- Floating housing of a robot vacuum's main roller; leads dirt and air to the bin.
- Datum: roller axis; x from the robot's centreline, plus to the right.
- Roller: radius 19 mm, x −76 to 77.8.
- Hinge: 5.3 mm bores at x ±48 to ±51, open at their outer ends, 62.5 mm ahead at axis height. Swing: 1° down, 4.5° up.
- Right end: gear plate at x 79; 2.2 mm screws 23.7 mm ahead and 25.5 mm behind, at axis height.
- Motor above: 27.7 mm thick, axis 37.5 mm from the roller's.
- Left end: 12 mm square bearing block, x −87 to −76.5; its lower half sits in the guard.
- Guard: meets it 14 mm below the axis, but 10.7 mm below from 17.2 mm behind the axis on. At x −43.5 and 45.5 it has 10 mm front hooks, 9.5 mm below the axis, and 18 mm rear latches that catch 31 mm behind and 7 mm below.
- Outlet: 50 × 17 mm at x 1, in a 45° face 27 mm up and back; a rubber seal is glued there.
- Load: 0.2 N·m from a jammed roller.
- 60,000 a year.

Air should pass the roller closely, so the chamber's radius is 20.3 mm, 1.3 mm outside the blades. With a 1.8 mm wall it reaches 22.1 mm. The motor's can begins 23.6 mm from the axis, so 1.5 mm stays free.

I mould it in ABS. The chamber is open below for the roller, and one core fills both chamber and throat. The right end stays open for the gear plate and is formed by a slide; two pins form the windows for the front hooks. Bars behind the chamber take the rear latches.

Two arms, 2.8 mm thick and 8 mm high, run forward to 5 mm trunnions with 0.3 mm of play. A jam of 0.2 N·m gives 0.2 / 0.0625 = 3.2 N at the hinge, which bends the arms at the chamber with about 2 MPa. The two plate screws take 4 N each in 7 mm deep pilot holes. At the left a hood with a slot 12.4 mm wide keeps the bearing block from turning.

The model, in CadQuery:

```python
"""The head. z = 0 is the floor; z points up and y to the rear. The roller's axis lies at y = 16.5, z = 19."""

import math
import cadquery as cq

WALL = 2
LIGHT = 1.8  # wall of the head
DRAFT = 0.5
PLAY = 0.3  # between mouldings that pass each other
FAR = 200  # beyond the robot
SMALL_PILOT = 1.7
SMALL_BOSS = 4.6
TOP = 77
GUARD_X = (-83, 95.4)
GUARD_Z = 3
MOUTH_X = (-77, 78.5)
MID = 1
ROLLER = (16.5, 19)
IDLE_X = -93.7
IDLE_CAP = 12
STRIP_TOP = 6.5
CATCH_X = 44.5
CATCH_W = 18
CATCH_Y = 44.3
CATCH_Z = 12
CHAMBER_R = 20.3
HEAD_END = 79
HEAD_PIVOT = (-46, 19)
HEAD_ARM_X = 46
TRUNNION_D = 5
SADDLE_X = (48, 53)
HEAD_ARM_H = 8
THROAT_X = 29.5
THROAT_Y = (27, 47)
THROAT_FACE = 27
PORT_X, PORT_L = 25, 17  # half the width of the suction port, and its length along the slope
BOX_SCREWS = [(-7.2, 19), (42, 19), (23, 57)]


def polar(r, degrees, centre=(0, 0)):
    return centre[0] + r * math.cos(math.radians(degrees)), centre[1] + r * math.sin(math.radians(degrees))


def slope_plane(distance):
    """The plane at 45 degrees behind and above the roller's axis, on which head and bin meet."""
    return cq.Plane(origin=(MID, *polar(distance, 45, ROLLER)), xDir=(1, 0, 0), normal=(0, 1, 1))


CATCHES = [MID - CATCH_X, MID + CATCH_X]


def block(x0, x1, y0, y1, z0, z1, draft=DRAFT):
    """The rectangle extruded from z0 to z1; the draft narrows it toward z1."""
    return (
        cq.Workplane("XY", origin=((x0 + x1) / 2, (y0 + y1) / 2, z0))
        .rect(x1 - x0, y1 - y0)
        .extrude(z1 - z0, taper=draft)
    )


def below_slope(distance):
    """All on the roller's side of the plane at 45 degrees."""
    return cq.Workplane(slope_plane(distance)).rect(2 * FAR, FAR).extrude(-FAR / 2)


def head_drum(grow):
    """Chamber and throat: the room inside them (0), or their outside (the wall)."""
    (y, z), r, low = ROLLER, CHAMBER_R + grow, GUARD_Z + WALL
    x0, x1 = GUARD_X[0] + LIGHT - grow, HEAD_END + (0 if grow else 2)
    throat = (
        MID - THROAT_X + LIGHT - grow,
        MID + THROAT_X - LIGHT + grow,
        THROAT_Y[0] + LIGHT - grow,
        THROAT_Y[1] - LIGHT + grow,
    )
    vault = (
        cq.Workplane("YZ", origin=(x0, y, z))
        .circle(r)
        .extrude(x1 - x0)
        .intersect(block(x0, FAR, -FAR, FAR, z, TOP))
    )
    chamber = (GUARD_X[0] + LIGHT - (0 if grow else 3), FAR, y - r, y + r)
    if grow:
        skirt = block(*chamber, z, low).union(block(*throat, z, low))
    else:  # the room widens toward the floor
        s = (z - low) * math.tan(math.radians(DRAFT))
        skirt = None
        for a0, a1, b0, b1 in (chamber, throat):
            part = block(a0 - s, a1 + s, b0 - s, b1 + s, low, z)
            skirt = skirt.union(part) if skirt else part
    skirt = skirt.intersect(block(-FAR, x1, -FAR, FAR, 0, TOP, 0))
    neck = block(*throat, z, TOP).intersect(below_slope(THROAT_FACE - LIGHT + grow))
    return vault.union(skirt).union(neck)


(y, z), r = ROLLER, CHAMBER_R + LIGHT
head = head_drum(LIGHT)
for side in (1, -1):
    x = side * HEAD_ARM_X
    for way in (1, -1):
        head = head.union(block(x - 1.4, x + 1.4, HEAD_PIVOT[0] - 4, y - r + 1, z, z + way * HEAD_ARM_H / 2))
    head = head.union(
        cq.Workplane("YZ", origin=(x, *HEAD_PIVOT))
        .circle(TRUNNION_D / 2)
        .extrude(side * (SADDLE_X[0] + 4 - HEAD_ARM_X))
    )

bosses = (
    cq.Workplane("YZ", origin=(HEAD_END, 0, 0))
    .pushPoints(BOX_SCREWS[:2])
    .circle((SMALL_BOSS + 1) / 2)
    .extrude(-8)
)
head = head.union(
    bosses.union(block(HEAD_END - 8, HEAD_END, BOX_SCREWS[0][0], BOX_SCREWS[1][0], z - 1.5, z + 1.5, 0))
)

# bars for the guard's latches
frame_z = STRIP_TOP + LIGHT + 1
for x in CATCHES:
    frame = (
        cq.Workplane("XY", origin=(x, CATCH_Y - 1, frame_z))
        .rect(CATCH_W + 4.6, 12)
        .extrude(CATCH_Z - frame_z)
        .cut(
            cq.Workplane("XY", origin=(x, CATCH_Y - 2.6, frame_z))
            .rect(CATCH_W + 1, 12)
            .extrude(CATCH_Z - frame_z)
        )
    )
    head = head.union(frame)

head = head.union(
    block(
        IDLE_X + PLAY, GUARD_X[0] + 1,
        y - IDLE_CAP / 2 - WALL, y + IDLE_CAP / 2 + WALL,
        z, z + IDLE_CAP / 2 + WALL,
    )
)
head = head.cut(head_drum(0))
head = head.cut(
    block(
        IDLE_X + LIGHT, MOUTH_X[0],
        y - IDLE_CAP / 2 - 0.2, y + IDLE_CAP / 2 + 0.2,
        z, z + IDLE_CAP / 2 + 0.1,
    )
)
head = head.cut(block(-FAR, FAR, y + 10, FAR, 0, STRIP_TOP + LIGHT, 0))

# the suction port in a face at 45 degrees, seen from above
port = cq.Sketch().rect(2 * PORT_X, PORT_L * math.sqrt(0.5)).vertices().fillet(2)
head = head.cut(
    cq.Workplane("XY", origin=(MID, polar(THROAT_FACE, 45, ROLLER)[0], TOP))
    .placeSketch(port)
    .extrude(z + 5 - TOP, taper=DRAFT)
)
head = head.cut(
    cq.Workplane("YZ", origin=(HEAD_END, 0, 0))
    .pushPoints(BOX_SCREWS[:2])
    .circle(SMALL_PILOT / 2)
    .extrude(-7)
)

# hook windows
for x in CATCHES:
    head = head.cut(block(x - 5.3, x + 5.3, -40, 0, GUARD_Z + 5, GUARD_Z + 8, 0))

result = head
```
